- Identifies a small servo sold as a spare part; 300,000 needed a year.
- It goes on one broad face of the plastic case: 23 mm long and 14.2 mm high, with upright edges rounded to 1 mm and a joint line along the top and bottom.
- The case later slides into a panel opening with 0.35 mm of play in all across its width, so the label must not use that up or catch on the way in.
- Handled by repairers; indoors, 5 to 40 °C, household dust.

With 0.35 mm of play in all, thickness comes first. I take 0.1 mm self-adhesive PET film, which leaves 0.25 and resists scuffing better than paper.

The label should lie wholly on flat plastic. At 19 x 13 mm it stays 1 mm clear of the rounded edges at each end and at least 0.4 mm clear of both joint lines, so it neither bridges a joint nor wraps a corner. Its corners are rounded to 0.5 mm, because sharp ones lift first when the case slides into the panel.

The outline is a plain rounded rectangle, die cut from a roll.

CAD program (CadQuery, mm):

```python
"""Label. Self-adhesive film."""

import cadquery as cq

LABEL_L = 19.0
LABEL_H = 13.0
LABEL_R = 0.5
LABEL_T = 0.1

result = (
    cq.Workplane("XY")
    .rect(LABEL_L, LABEL_H)
    .extrude(LABEL_T)
    .edges("|Z")
    .fillet(LABEL_R)
)
```
